Each cathode of our ion pump is a pair of these, alike, one turned over against the other. With two cathodes a pump, that makes 1,600 a year.

The cathode faces 32 open cells, 8 × 4 at 22 mm pitch. Ions fly out along each cell's axis. They should strike the cathode at a grazing angle, throw off metal that binds nitrogen and oxygen, and let argon glance off. The metal has to last 50,000 hours at 1e-6 mbar.

The datum is the pair's mid-plane and centre. The cells end 9 mm to one side; an earthed wall is 6.5 mm to the other. Brackets hold the ends by M3 screws, 98.5 mm left and right and 37 mm above and below. Their faces lie 0.8 mm from the mid-plane, on the cells' side.

The cathode is at −7 kV, so keep 3 mm from earthed metal, which includes end walls 112 mm out and a floor 49.5 mm down. It takes up to 200 W shared by four plates, and bakes at 350 °C.

Titanium is the metal that does the pumping, so the plate is its own supply: grade 2 sheet, 0.8 mm thick. At 1,600 alike a year, with 32 stars in each, a stamping tool pays.

At every cell six slits, 1 mm wide, free six petals. Half of each is folded upright along a radius, so ions from the cell graze its side. The other half stays flat as its root, from 4 mm off the axis, and ions that stray there strike it head-on. The petals slope to points near the axis. Turned over, the partner's blades fall midway between these, which gives twelve to a cell. The inside radius is 1.6 mm, twice the sheet, and each fold has a relief, so that the titanium doesn't crack or tear.

The pair is 5 mm thick, which leaves 6.5 mm to the cells and 4 mm to the wall. Blades 3.7 mm high stop 5 − 0.8 − 3.7 = 0.5 mm short of the partner.

Beyond the cells the ends step 1.7 mm inward at 20°, so both plates meet at the mid-plane under the same screws. Wear will be uneven, so the life is to be tested.

The part in FreeCAD (millimetres):

```python
"""Star plate. Half a cathode: a star of pointed blades on each cell's axis, and joggled ends that meet its partner's.

The plate's outer face lies on z = 0, its blades point up, and the pair's mid-plane is at z = 2.5.
"""

import FreeCAD as App
import Part
from FreeCAD import Vector
from math import cos, pi, radians, sin, tan

CELL_D = 22
COLUMNS = 8
ROWS = 4
CATHODE_T = 5
CATHODE_L = 205
CATHODE_H = 90
STAR_T, STAR_R, STAR_K = 0.8, 1.6, 0.43  # the stars are the pump's store of titanium; grade 2 bends on two thicknesses
BLADES, BLADE_START, BLADE_END, BLADE_H, BLADE_SLIT = 6, 1.8, 8.5, 3.7, 1
JOGGLE_X, JOGGLE_ANGLE = 89, 20
CATHODE_SCREW_HOLE = 3.4
CATHODE_SCREW_X = 98.5
CATHODE_SCREW_PITCH = 74
JOGGLE_RISE = CATHODE_T / 2 - STAR_T
JOGGLE_RUN = JOGGLE_RISE / tan(radians(JOGGLE_ANGLE))
BLADE_ANGLE = 90 / BLADES  # a plate that is turned over has its blades midway between those of its partner
BLADE_ROOT = pi / 4 * (STAR_R + STAR_K * STAR_T)  # half the width of the fold, in the flat
BLADE_FLAT = BLADE_ROOT + BLADE_H - STAR_R - STAR_T
PETAL_SLOPE = tan(pi / BLADES)
PETAL_APEX = BLADE_SLIT / 2 / sin(pi / BLADES)


def polygon(*points):
    return Part.Face(Part.makePolygon([Vector(*p) for p in points + points[:1]]))


def around(shape, start):
    """Copies of a shape about the cell's axis, one for each blade."""
    return [shape.rotated(Vector(0, 0, 0), Vector(0, 0, 1), start + i * 360 / BLADES) for i in range(BLADES)]


def bent_strip(corners, thick, radius):
    """The section of bent sheet, from the corners of its middle line and its inside radius."""
    corners = [Vector(x, 0, z) for x, z in corners]
    runs = [(b - a).normalize() for a, b in zip(corners, corners[1:])]
    normals = [run.cross(Vector(0, 1, 0)) for run in runs]
    middle_radius = radius + thick / 2
    sides = []
    for offset in (thick / 2, -thick / 2):
        side = []
        point = corners[0] + normals[0] * offset
        for i, corner in enumerate(corners[1:-1]):
            turn = runs[i].getAngle(runs[i + 1])
            setback = middle_radius * tan(turn / 2)
            inward = (runs[i + 1] - runs[i]).normalize()
            centre = corner + inward * (middle_radius / cos(turn / 2))
            bend_start = corner - runs[i] * setback + normals[i] * offset
            bend_end = corner + runs[i + 1] * setback + normals[i + 1] * offset
            bend_middle = centre - inward * (bend_start - centre).Length
            side += [Part.LineSegment(point, bend_start), Part.Arc(bend_start, bend_middle, bend_end)]
            point = bend_end
        side.append(Part.LineSegment(point, corners[-1] + normals[-1] * offset))
        sides.append(side)
    left, right = sides
    end = Part.LineSegment(left[-1].EndPoint, right[-1].EndPoint)
    start = Part.LineSegment(right[0].StartPoint, left[0].StartPoint)
    outline = left + [end] + right[::-1] + [start]
    return Part.Face(Part.Wire([line.toShape() for line in outline]))


def cell_grid():
    return [Vector((i - (COLUMNS - 1) / 2) * CELL_D, (j - (ROWS - 1) / 2) * CELL_D, 0)
            for i in range(COLUMNS) for j in range(ROWS)]


def star_line():
    low, high = STAR_T / 2, STAR_T / 2 + JOGGLE_RISE
    half = [(JOGGLE_X, low), (JOGGLE_X + JOGGLE_RUN, high), (CATHODE_L / 2, high)]
    return [(-x, z) for x, z in reversed(half)] + half


def star_opening():
    """In the flat: an eye and six slits, which leave six pointed petals, each with a relief at its fold."""
    outer, relief = BLADE_END + BLADE_SLIT, -BLADE_ROOT - STAR_T
    eye_r = BLADE_START / cos(pi / BLADES)
    eye_angles = [radians(i * 360 / BLADES - BLADE_ANGLE) for i in range(BLADES)]
    eye = polygon(*[(eye_r * cos(a), eye_r * sin(a)) for a in eye_angles])
    slit = polygon((0, -BLADE_SLIT / 2), (outer, -BLADE_SLIT / 2), (outer, BLADE_SLIT / 2), (0, BLADE_SLIT / 2))
    c, s = cos(pi / BLADES), sin(pi / BLADES)
    slit_corner = (outer * c - BLADE_SLIT / 2 * s, outer * s + BLADE_SLIT / 2 * c)
    end = polygon((BLADE_FLAT / PETAL_SLOPE, BLADE_FLAT), (BLADE_END, BLADE_FLAT), (BLADE_END, relief), (outer, relief),
                  (outer, BLADE_FLAT + BLADE_SLIT), slit_corner)
    return [eye] + around(slit, -BLADE_ANGLE) + around(end, BLADE_ANGLE)


def blade():
    """Half a petal, folded upright along a radius of the cell; it slopes down to a point by the axis."""
    upright = STAR_R + STAR_T / 2 - BLADE_ROOT
    section = bent_strip([(-BLADE_ROOT - STAR_T, STAR_T / 2), (upright, STAR_T / 2), (upright, BLADE_H)], STAR_T, STAR_R)
    section = section.rotated(Vector(0, 0, 0), Vector(0, 0, 1), 90).translated(Vector(BLADE_START, 0, 0))
    fin = section.extrude(Vector(BLADE_END - BLADE_START, 0, 0))
    run = PETAL_APEX + BLADE_FLAT / PETAL_SLOPE
    side = polygon((PETAL_APEX, 0, -BLADE_H), (PETAL_APEX, -BLADE_FLAT, -BLADE_H), (run, -BLADE_FLAT, -BLADE_H))
    top = polygon((PETAL_APEX, -BLADE_H, BLADE_H - BLADE_FLAT), (run, -BLADE_H, BLADE_H), (PETAL_APEX, -BLADE_H, BLADE_H))
    fin = fin.cut(side.extrude(Vector(0, 0, 2 * BLADE_H)))
    return fin.cut(top.extrude(Vector(0, 2 * BLADE_H, 0)))


def star():
    """The square of a cathode plate that faces one cell."""
    square = Part.makeBox(CELL_D, CELL_D, STAR_T, Vector(-CELL_D / 2, -CELL_D / 2, 0))
    # what is folded up
    folded = polygon((0, 0), (BLADE_ROOT / PETAL_SLOPE, -BLADE_ROOT), (BLADE_END, -BLADE_ROOT), (BLADE_END, BLADE_FLAT),
                     (BLADE_FLAT / PETAL_SLOPE, BLADE_FLAT))
    openings = star_opening() + around(folded, BLADE_ANGLE)
    square = square.cut([face.extrude(Vector(0, 0, STAR_T)) for face in openings]).removeSplitter()
    return square.multiFuse(around(blade(), BLADE_ANGLE)).removeSplitter()


square = star()
section = bent_strip(star_line(), STAR_T, STAR_R).translated(Vector(0, -CATHODE_H / 2, 0))
plate = section.extrude(Vector(0, CATHODE_H, 0))
length, width = COLUMNS * CELL_D, ROWS * CELL_D
cuts = [Part.makeBox(length, width, CATHODE_T, Vector(-length / 2, -width / 2, 0))]
for x in (-CATHODE_SCREW_X, CATHODE_SCREW_X):
    for y in (-CATHODE_SCREW_PITCH / 2, CATHODE_SCREW_PITCH / 2):
        cuts.append(Part.makeCylinder(CATHODE_SCREW_HOLE / 2, CATHODE_T, Vector(x, y, 0)))
plate = plate.cut(cuts)
plate = plate.multiFuse([square.translated(p) for p in cell_grid()]).removeSplitter()

result = plate
Part.show(result)
```
